This part fixes a display of ten turning pockets to a wall and carries all their pins. The wall lies 11 mm behind the pin axes.

- Pins: 3.8 mm diameter, ten at top and ten at bottom, at 8 mm pitch. Each pair measures 340.9 mm from tip to tip and needs 1 mm of end play. The lower tip bears the weight.
- The pocket's body starts 8.7 mm above the lower tip and ends 10.2 mm below the upper one.
- Pockets go in from either side without being bent. Afterwards an end piece, pushed in from each side at top and bottom, blocks the space behind the pins.
- Load: 62 N a pin, away from the wall; 78 N in misuse.
- Fixing: 4 mm screws, heads 3 mm high, which the pockets must pass.
- Width: at most 94 mm. Height: at most 380 mm.
- Indoor use; 50,000 a year.

The span between the pins must not depend on the installer, so one plate holds both ends. It is 0.8 mm DC01 steel, made in a progressive die and powder-coated. Its height is 340.9 + 1 + two thicknesses = 343.5 mm.

Each end is curled into a hollow rail 8 mm high, open at both sides for the pins and end pieces. The returning lip has ten slots 4.4 mm wide, which leave the pins about 0.45 mm of play after coating. They open toward the wall, so the load pulls the pins into the closed, round ends.

The lip stops 7.2 mm short of the plate, and the 3.8 mm pins slide through that gap. Their axes then run 5.2 mm behind their final place, which leaves 3.1 mm for the screw heads. Four 4.5 mm holes, 36 x 306 mm apart, sit close to the rails, so the plate hardly bends. Three 4 mm holes lie near mid-height.

The part in FreeCAD (millimetres):

```python
"""Bracket."""

import math

import FreeCAD as App
import Part
from FreeCAD import Vector

POCKETS, PITCH = 10, 8
BRACKET_W, BRACKET_H = POCKETS * PITCH, 343.5
BRACKET_T, BRACKET_R = 0.8, 1.2
RAIL_H = 8
WALL_Y, NOSE_Y, LIP_Y = 11, -4, 3  # wall face, centre of the nose, end of the lip
PIVOT_SLOT = 4.4  # open toward the wall; leaves the pin 0.45 of play once coated
CENTRE_HOLE, CENTRE_HOLES = 4, [(0, 7), (-8, 0), (8, 0)]
WALL_HOLE, WALL_HOLES = 4.5, (36, 306)  # for 4 mm wall screws, close to the rails
RAIL_Z = (BRACKET_H - RAIL_H) / 2

top = BRACKET_H / 2
bend_y = WALL_Y - BRACKET_T - BRACKET_R
bend_z = top - BRACKET_T - BRACKET_R


def point(y, z):
    return Vector(-BRACKET_W / 2, y, z)


def line(a, b):
    return Part.LineSegment(point(*a), point(*b)).toShape()


def arc(a, b, c):
    return Part.Arc(point(*a), point(*b), point(*c)).toShape()


def bend_middle(radius):
    d = radius * math.sqrt(0.5)
    return bend_y + d, bend_z + d


# upper half of the folded sheet, mirrored to the lower half
profile = Part.Wire([
    line((WALL_Y, 0), (WALL_Y, bend_z)),
    arc((WALL_Y, bend_z), bend_middle(BRACKET_R + BRACKET_T), (bend_y, top)),
    line((bend_y, top), (NOSE_Y, top)),
    arc((NOSE_Y, top), (NOSE_Y - RAIL_H / 2, RAIL_Z), (NOSE_Y, top - RAIL_H)),
    line((NOSE_Y, top - RAIL_H), (LIP_Y, top - RAIL_H)),
    line((LIP_Y, top - RAIL_H), (LIP_Y, top - RAIL_H + BRACKET_T)),
    line((LIP_Y, top - RAIL_H + BRACKET_T), (NOSE_Y, top - RAIL_H + BRACKET_T)),
    arc(
        (NOSE_Y, top - RAIL_H + BRACKET_T),
        (NOSE_Y - RAIL_H / 2 + BRACKET_T, RAIL_Z),
        (NOSE_Y, top - BRACKET_T),
    ),
    line((NOSE_Y, top - BRACKET_T), (bend_y, top - BRACKET_T)),
    arc((bend_y, top - BRACKET_T), bend_middle(BRACKET_R), (WALL_Y - BRACKET_T, bend_z)),
    line((WALL_Y - BRACKET_T, bend_z), (WALL_Y - BRACKET_T, 0)),
    line((WALL_Y - BRACKET_T, 0), (WALL_Y, 0)),
])
half = Part.Face(profile).extrude(Vector(BRACKET_W, 0, 0))
bracket = half.fuse(half.mirror(Vector(0, 0, 0), Vector(0, 0, 1))).removeSplitter()

# pivot slots run out past the end of the lip
r = PIVOT_SLOT / 2
slot_start = Vector(-r, 0, -RAIL_Z)
slot_end = Vector(r, 0, -RAIL_Z)
slot_wire = Part.Wire([
    Part.Arc(slot_start, Vector(0, -r, -RAIL_Z), slot_end).toShape(),
    Part.makePolygon([
        slot_end,
        Vector(r, LIP_Y + 1, -RAIL_Z),
        Vector(-r, LIP_Y + 1, -RAIL_Z),
        slot_start,
    ]),
])
slot = Part.Face(slot_wire).extrude(Vector(0, 0, 2 * RAIL_Z))
slots = [
    slot.translated(Vector((i - (POCKETS - 1) / 2) * PITCH, 0, 0))
    for i in range(POCKETS)
]

centre_holes = [
    Part.makeCylinder(CENTRE_HOLE / 2, WALL_Y, Vector(x, 0, z), Vector(0, 1, 0))
    for x, z in CENTRE_HOLES
]
wall_holes = [
    Part.makeCylinder(
        WALL_HOLE / 2,
        WALL_Y,
        Vector(sx * WALL_HOLES[0] / 2, 0, sz * WALL_HOLES[1] / 2),
        Vector(0, 1, 0),
    )
    for sx in (-1, 1)
    for sz in (-1, 1)
]

result = bracket.cut(slots + centre_holes + wall_holes)
Part.show(result)
```
